The steering links of a small tractor need an eye at each end, eight in a tractor and 320 a year. Each eye turns on a brass sleeve of 3.14 mm diameter, in a gap 3.2 mm high between the piece that carries it and the sleeve's flange. Four eyes lie on steering arms, rounded to 2.8 mm about the pivot, two on servo horns, rounded to 2.4 mm, and two on clamps, whose straight edge crosses the link 3.5 mm from the pivot. The links are 3 mm rods with M3 right-hand threads. The shortest has its pivots 31 mm apart. Length is set by turning the eye on its rod. The servo can pull or push with 64 N, and the links run uncovered in dust and wet grass.

An uncovered pivot on a brass sleeve asks for a harder metal that doesn't rust. Stainless 303 turns and taps easily at this size. The eye is turned from rod as a 5.6 mm ball on a 4.5 mm shank, then flattened, reamed and tapped.

The eye is 3 mm thick, which leaves 0.1 mm above and below, and its hole is 3.2 mm. The flats run on to 4.5 mm from the pivot, because the thicker shank would otherwise strike the arm, horn or clamp; the clamp reaches farthest, to 3.5 mm.

The thread is inside the shank, so the rods need only plain threaded ends. It is 5 mm deep and the rod enters by about 4 mm. Half a turn changes the length by 0.25 mm.

At 11.5 mm from pivot to end, two eyes leave 8 mm of bare rod on the shortest link. Beside the hole, 6.4 mm² of metal carries 64 N at 10 MPa.

The part in CadQuery (millimetres):

```python
"""Rod eye."""

import math
import cadquery as cq

EYE_R = 2.8
EYE_T = 3
SLEEVE_D = 3.2
ROD_EYE_L = 11.5
ROD_EYE_R = 2.25
ROD_EYE_FLAT = 4.5
ROD_EYE_THREAD = 5
THREAD_D = 3
PITCH = 0.5
LEAD = 0.3

# Ball and shank, revolved about the x axis
body = (
    cq.Workplane("XY")
    .moveTo(-EYE_R, 0)
    .threePointArc((0, EYE_R), (math.sqrt(EYE_R**2 - ROD_EYE_R**2), ROD_EYE_R))
    .lineTo(ROD_EYE_L - LEAD, ROD_EYE_R)
    .lineTo(ROD_EYE_L, ROD_EYE_R - LEAD)
    .lineTo(ROD_EYE_L, 0)
    .close()
    .revolve(360, (0, 0, 0), (1, 0, 0))
)

# Flattens the ball at the origin on both sides, and drills it.
flat = (
    cq.Workplane("XY")
    .box(EYE_R + ROD_EYE_FLAT, 2 * EYE_R, EYE_R - EYE_T / 2, centered=(False, True, False))
    .translate((-EYE_R, 0, EYE_T / 2))
)
sleeve_hole = cq.Workplane("XY").circle(SLEEVE_D / 2).extrude(EYE_T / 2, both=True)
body = body.cut(flat).cut(flat.mirror("XY")).cut(sleeve_hole)

# Blind tapped hole in the end of the shank
end = cq.Workplane("YZ", origin=(ROD_EYE_L, 0, 0))
thread = end.circle(THREAD_D / 2).extrude(-ROD_EYE_THREAD)
drill = end.circle((THREAD_D - PITCH) / 2).extrude(-(ROD_EYE_THREAD + 2 * PITCH))

result = body.cut(thread).cut(drill)
```
